The jaw of a paving clamp is a box beam with a folded strip under it that carries spring fingers. This part stiffens the strip from behind. Six stand along the main jaw and one in each of two short jaw ends.

Origin: the beam's lower edge on the stones' side; x away from the stones, z up.

- Beam: 40 mm wide, 120 mm high, corner radius 6 mm.
- Strip: its top lies at z = 0 out to x = 76 mm. There it folds down and back toward the stones, 25° from vertical, with a 13 mm outer radius.
- On the main jaw a 20 x 4 mm bar stands square on the strip's back, its upper face 77.7 mm down the slope.
- Finger screws with 20 mm washers lie at least 25 mm to each side.
- Load: 2.8 kN away from the stones, at z = -122 mm.
- One part also stops a light hand catch on its flat side.
- 2,400 a year, for outdoor use.

The fingers push the strip's lower edge back, and the strip alone would open at its fold. A flat web behind it, welded to strip and beam, takes that moment. It is 4 mm S355 cut by laser, thin enough to stand between the finger screws.

Its front edge follows the strip: flat on top, round the 13 mm fold and down the slope to 77.7 mm, where it meets the stiffening bar. There it is 20 mm deep, so the bar is carried over its full depth.

Along the beam it runs up to z = 114 mm, where the beam's corner radius begins. The tall weld lowers the force for a given moment. Behind the fold the web bulges to about x = 100 mm, because the bending is highest there.

Two holes, 36 and 20 mm, lie above the fold and save about 42 g a piece.

CAD program (CadQuery, mm):

```python
"""Strip rib, drawn flat: y here is the brief's z, and the thickness lies half on each side of z = 0."""

from math import cos, radians, sin
import cadquery as cq

FINGER_FREE = 52  # length below the flange
JAW_R = 8
GUSSET_T = 4
BEAM = (40, 120, 3, 6)
STRIP_X = (28, 76)  # back edge, fold
STRIP_T, STRIP_SLOPE, STRIP_TIP = 5, 25, 136.7
EDGE_BAR = (20, 4)  # width, thickness


def down(s, depth=0):
    """(x, z) of the point s down the strip's slope and depth toward the stones."""
    a = radians(STRIP_SLOPE)
    return STRIP_X[1] - s * sin(a) - depth * cos(a), -s * cos(a) + depth * sin(a)


EDGE_BAR_S = STRIP_TIP - FINGER_FREE - 3 - EDGE_BAR[1] / 2


def strip_plate(tip, belly, *holes):
    """A plate that ties the back of the finger strip to the beam, with holes (d, x, y)."""
    w, s, top = BEAM[0], EDGE_BAR_S - EDGE_BAR[1] / 2, BEAM[1] - BEAM[3]
    corners = [  # x, y, radius
        (w, 0, 0),
        (STRIP_X[1], 0, STRIP_T + JAW_R),
        (*down(s), 0),
        (*down(s, -tip), 0),
        (100, -belly, 10),
        (102, 38, 10),
        (w + 20, top, 5),
        (w, top, 0),
    ]
    part = (
        cq.Workplane("XY", origin=(0, 0, -GUSSET_T / 2))
        .polyline([(x, y) for x, y, _ in corners])
        .close()
        .extrude(GUSSET_T)
    )
    for x, y, r in corners:
        if r:
            part = part.edges(cq.selectors.NearestToPointSelector((x, y, 0))).fillet(r)
    for d, x, y in holes:
        part = part.faces(">Z").workplane(origin=(x, y, 0)).hole(d)
    return part


result = strip_plate(EDGE_BAR[0], 30, (36, 68, 36), (20, 61, 74))
```
